Please design the wheel that drives a toy drone's propeller shaft: 3.2 mN m at peak, 11,000 rpm, running dry, 400,000 a year.

Heights are from the top face of the upper shaft bush.
- Shaft: 1.46 mm up to a shoulder at 0.1, then 1.2 mm with a knurl that rises to 1.3. The wheel is pressed on from above against that shoulder and also limits the shaft's end play over the bush.
- Pinion: PA6, 9 teeth, module 0.3, 20 degrees, profile shift +0.4, from 0.2 to 3.8, axis 6.9 mm away.
- Propeller: its foot, a ring 2.6 to 5.0 mm across, sits on the wheel at 3.3.
- Housing: the wheel drops in through an opening of 6.1 mm radius. Screw bosses beneath end at -0.2.

It is part of the flying mass, so keep it light.

At 6.9 mm centres with a 9-tooth pinion, the wheel has 2 x 6.9 / 0.3 - 9 = 37 teeth. A shift of -0.4 pairs with the pinion's. The tips measure 11.4 mm and pass the opening with 0.4 to spare all round.

Acetal suits a dry gear: it is slippery, stiff and moulds accurately. All the teeth lie in one mould half, so no parting line crosses them.

The hub is 3.5 across and 3.2 long, from the shaft's shoulder to the propeller's seat. Its 1.15 bore presses on the 1.2 shaft, and the knurl carries the torque. The bore's lower edge is left square to seat on the shoulder.

The face is 1.8 wide, midway along the hub, well inside the pinion's length and clear of the bosses. Between rim and hub a 1.0 mm web with five 1.6 mm windows saves mass. The gate's scar lies within the 2.6 mm that the propeller leaves free.

The model, in FreeCAD:

```python
"""Main gear. The top face of the upper shaft bush, from which the brief's heights count, is at z = 30.2 here."""

import FreeCAD as App
import Part
from FreeCAD import Vector
from math import acos, cos, pi, radians, sin, tan

MODULE = 0.3
GEAR_TEETH = 37
SHIFT = 0.4
BACKLASH = 0.08
KNURL_PRESS = 0.05
BUSH_L = 2.5
END_PLAY = 0.2
SHAFT_END_D = 1.2  # the knurl under the gear rises to 1.3 and still passes the bushes
UPPER_BUSH_Z = 27.7
GEAR_Z, GEAR_HUB_D, GEAR_HUB_L, GEAR_FACE = UPPER_BUSH_Z + BUSH_L + END_PLAY / 2, 3.5, 3.2, 1.8
GEAR_RIM_R, GEAR_WINDOW_D = 4.2, 1.6
PROP_Z = GEAR_Z + GEAR_HUB_L


def teeth(count, shift, addendum):
    """Involute teeth of 20 degrees; one of them points along +x."""
    pressure = radians(20)
    pitch = MODULE * count / 2
    base, tip, root = pitch * cos(pressure), pitch + MODULE * (addendum + shift), pitch - MODULE * (1.35 - shift)
    involute = lambda a: tan(a) - a
    thick = MODULE * (pi / 2 + 2 * shift * tan(pressure)) - BACKLASH / 2
    half = lambda r: thick / (2 * pitch) + involute(pressure) - involute(acos(min(base / r, 1)))
    start = max(base, root)
    flank = (start, (2 * start + tip) / 3, tip)

    def at(r, side, n):
        angle = 2 * pi * n / count + side * half(r)
        return Vector(r * cos(angle), r * sin(angle), 0)

    edges = []
    for k in range(count):
        if root < start:
            edges.append(Part.makeLine(at(root, -1, k), at(start, -1, k)))
        edges.append(Part.Arc(*[at(r, -1, k) for r in flank]).toShape())
        edges.append(Part.makeLine(at(tip, -1, k), at(tip, 1, k)))
        edges.append(Part.Arc(*[at(r, 1, k) for r in reversed(flank)]).toShape())
        if root < start:
            edges.append(Part.makeLine(at(start, 1, k), at(root, 1, k)))
        edges.append(Part.makeLine(at(root, 1, k), at(root, -1, k + 1)))
    return Part.Face(Part.Wire(edges))


def make_main_gear():
    rim_z = GEAR_Z + (GEAR_HUB_L - GEAR_FACE) / 2
    gear = teeth(GEAR_TEETH, -SHIFT, 0.95).translated(Vector(0, 0, rim_z)).extrude(Vector(0, 0, GEAR_FACE))
    # a web between rim and hub, lightened by five windows
    gear = gear.cut(Part.makeCylinder(GEAR_RIM_R, GEAR_FACE - 1, Vector(0, 0, rim_z)))
    window_r = (GEAR_RIM_R + GEAR_HUB_D / 2) / 2
    for k in range(5):
        angle = 2 * pi * k / 5
        centre = Vector(window_r * cos(angle), window_r * sin(angle), rim_z)
        gear = gear.cut(Part.makeCylinder(GEAR_WINDOW_D / 2, GEAR_FACE, centre))
    gear = gear.fuse(Part.makeCylinder(GEAR_HUB_D / 2, GEAR_HUB_L, Vector(0, 0, GEAR_Z))).removeSplitter()
    # the shaft's point leads it on, and its square edge seats on the shaft's shoulder
    bore = Part.makeCylinder((SHAFT_END_D - KNURL_PRESS) / 2, PROP_Z - GEAR_Z + 2, Vector(0, 0, GEAR_Z - 1))
    return gear.cut(bore).removeSplitter()


result = make_main_gear()
Part.show(result)
```
